Between an actuator's casing and its motor sits a part that holds the screw's thrust bearing. Heights are from the casing's top face, up positive.

- Casing: 60 mm square, 50 mm bore, four M5 threads on a 70 mm circle.
- Motor: 60 mm square, on a face at +15, pilot 50 x 3 mm; its four long screws pass through your part into the casing.
- Bearing: 12 x 32 x 15.9 mm, lower face at -52, fitted from below.
- Coupling: 32 mm in diameter, from -29 to +6. Its lower clamp screw, 10.5 mm off axis at -23.5, is tightened from the side before the unit enters the casing.
- The piston's rubber stop, 48 mm across, must land on your part at -56.

Thrust is 4.2 kN upward at peak; downward pull is under 50 N. The casing is cut from a 60 mm square extrusion that you may share. 800 a year.

The bearing pushes up against a shoulder in this part, which keeps the thrust off the motor's shaft. From there it passes through the motor's flange to the four long screws and down into the casing. The shoulder is 4 mm thick; 4.2 kN acting 3.3 mm inside the 36 mm bore above bends it at about 46 MPa, low for 6063-T6. The small downward pull goes to a circlip in a 33.7 mm groove below the bearing.

I cut the part from the casing's extrusion, so its 15 mm square flange matches casing and motor without a second profile. Below it a 49.94 mm spigot, 56 mm long, centres the part in the casing and meets the rubber stop.

Spigot and bearing seat are turned in one chucking, so the screw runs true to the bore. Above the shoulder a 36 mm bore clears the coupling by 2 mm all round, and a 50 mm recess takes the motor's pilot. A 6.5 mm side hole admits the key for the clamp screw.

The model, in build123d:

```python
"""Bearing housing. Z points up; the casing's top face, from which the brief counts its heights, lies at z = 205."""

import math
from build123d import *

STROKE = 38
SQUARE = 60
SQUARE_EDGE = 4
FLANGE_PCD = 70
PILOT = 50
CASING_TOP = 205
BORE_Z = 68
MOTOR_Z = 220
BUMPER_T = 3
TOP_BUMPER_T = 8
HEAD_Z = BORE_Z + BUMPER_T + STROKE
HEAD_H = 22
HEAD_TOP = HEAD_Z + HEAD_H
NUT_T = 10
HOUSING_Z = HEAD_TOP + NUT_T + TOP_BUMPER_T
BEARING_OD = 32
BEARING_W = 15.9
CLIP_D = 33.7
CLIP_GROOVE = 1.3
BEARING_Z = HOUSING_Z + 4
BEARING_TOP = BEARING_Z + BEARING_W
HUB_D = 32
HUB_L = 11
HUB_Z = 176
CLAMP_X = 10.5
CLAMP_Z = HUB_L / 2


def on_circle(d, count=4, start=45):
    return [(d / 2 * math.cos(a), d / 2 * math.sin(a)) for a in (math.radians(start + 360 / count * k) for k in range(count))]


FLANGE_HOLES = on_circle(FLANGE_PCD)
PROFILE = [(sx * x, sy * y) for sx, sy in ((1, 1), (-1, 1), (-1, -1), (1, -1)) for x, y in [(SQUARE / 2, SQUARE / 2 - SQUARE_EDGE), (SQUARE / 2 - SQUARE_EDGE, SQUARE / 2)][::sx * sy]]
HOUSING_SEAT = [(BEARING_OD + 1, HOUSING_Z), (BEARING_OD, HOUSING_Z + 0.5), (BEARING_OD, BEARING_TOP), (28, BEARING_TOP), (28, BEARING_TOP + 4)]
HOUSING_BORE = [(PILOT + 1, MOTOR_Z), (PILOT, MOTOR_Z - 0.5), (PILOT, MOTOR_Z - 3.5), (HUB_D + 4, MOTOR_Z - 3.5), (HUB_D + 4, BEARING_TOP + 4), HOUSING_SEAT[-1]]
HOUSING_SPIGOT = [(PILOT - 2, HOUSING_Z), (PILOT - 0.06, HOUSING_Z + 1), (PILOT - 0.06, CASING_TOP)]


def turned(contour):
    """A contour of diameters and heights, revolved about Z."""
    with BuildPart() as body:
        with BuildSketch(Plane.XZ) as section:
            Polygon(*[(d / 2, z) for d, z in contour], align=None)
        revolve(section.sketch, Axis.Z)
    return body.part


def to_axis(contour):
    return [(0, contour[0][1]), *contour, (0, contour[-1][1])]


def rod(d, z0, z1, x=0, y=0):
    return Solid.make_cylinder(d / 2, z1 - z0, Plane((x, y, z0)))


def bore(d, at, along, depth, point=False):
    """A drilled hole; with the drill's cone if it is blind."""
    contour = [(0, 0), (d, 0), (d, depth), (0, depth + point * d / 2 * math.tan(math.radians(20)))]
    return Plane(at, z_dir=along) * turned(contour)


def square_bar(z0, z1):
    with BuildPart() as bar:
        with BuildSketch(Plane.XY.offset(z0)):
            Polygon(*PROFILE, align=None)
        extrude(amount=z1 - z0)
    return bar.part


with BuildPart() as housing:
    add([square_bar(CASING_TOP, MOTOR_Z), turned(to_axis(HOUSING_SPIGOT))])
    add(turned(to_axis(HOUSING_BORE + HOUSING_SEAT[-2::-1])), mode=Mode.SUBTRACT)
    add(rod(CLIP_D, BEARING_Z - CLIP_GROOVE, BEARING_Z), mode=Mode.SUBTRACT)
    add([rod(5.5, CASING_TOP, MOTOR_Z, x, y) for x, y in FLANGE_HOLES], mode=Mode.SUBTRACT)
    add(bore(6.5, (CLAMP_X, -SQUARE / 2, HUB_Z + CLAMP_Z), (0, 1, 0), SQUARE / 2), mode=Mode.SUBTRACT)  # for the coupling's clamp screw

result = housing.part
```
